A hand-turned filter wheel, 225 mm across, hangs under a plate on a vertical stainless shaft, with its knob on top. The shaft needs a bearing in the plate.

Datum: the plate's top face, on the shaft's axis.

- Plate: aluminium, 16 thick, with a plain 14 mm hole. A steel roof with a 32 mm hole lies under it.
- Shaft journal: 9.94 mm.
- A circlip, 16 mm across, carries the wheel's weight; its lower face is 1 above the datum. The knob's underside is level with that face, with a recess 26 wide and 3 deep round the clip.
- The shaft's 28 mm hub begins 18.3 below the datum.
- Weight: 10 N. A hand may push the knob sideways with 20 N, 40 above the datum.
- Turned in 60 degree steps, some fifty times a day; no oil, as filters and a lens are near.
- The wheel's rim may rise or fall by 1 mm at most.
- 300 a year.

Slow turning, light loads and no oil suit a plain brass bush on the stainless shaft. A ball bearing would gain nothing here. C360 turns cleanly, and bore, outside and flange face come out of one chucking, so they run true.

The tilt limit sets the length. The bush reaches 18 mm below the datum, 0.3 mm short of the hub, and with its flange has 19 mm of bore. With 0.06 mm of play in the 10 mm bore, the rim can tilt by 0.06/19 x 112.5 = 0.36 mm. Lifting the wheel adds the 0.3 mm at the hub, which is still inside 1 mm. With 9 mm of bore the tilt alone would be 0.75 mm, and the two together too much.

The flange is 1 mm thick, to meet the circlip, and 22 mm across, so it carries the whole clip and spreads the weight on the plate. The body is 13.95 mm, which leaves a thin gap in the 14 mm hole for retaining compound; a press fit would close the bore. A 0.5 x 1 mm lead-in starts it.

CAD program (FreeCAD, mm):

```python
"""Wheel bush."""

import FreeCAD as App
import Part
from FreeCAD import Vector

PLATE_T = 16
BUSH_D = 14
BUSH_FLANGE = (22, 1)
BUSH_L = PLATE_T + 2
SHAFT_D = 10
BUSH_R = (BUSH_D - 0.05) / 2
BUSH_PROFILE = [(BUSH_R - 0.5, -BUSH_L), (BUSH_R, 1 - BUSH_L), (BUSH_R, 0), (BUSH_FLANGE[0] / 2, 0), (BUSH_FLANGE[0] / 2, BUSH_FLANGE[1])]


def turned(*profile):
    """A solid of revolution about z from its (radius, z) corners."""
    points = [Vector(r, 0, z) for r, z in profile]
    face = Part.Face(Part.makePolygon(points + points[:1]))
    return face.revolve(Vector(0, 0, 0), Vector(0, 0, 1), 360)


result = turned((SHAFT_D / 2, -BUSH_L), *BUSH_PROFILE, (SHAFT_D / 2, BUSH_FLANGE[1]))
Part.show(result)
```
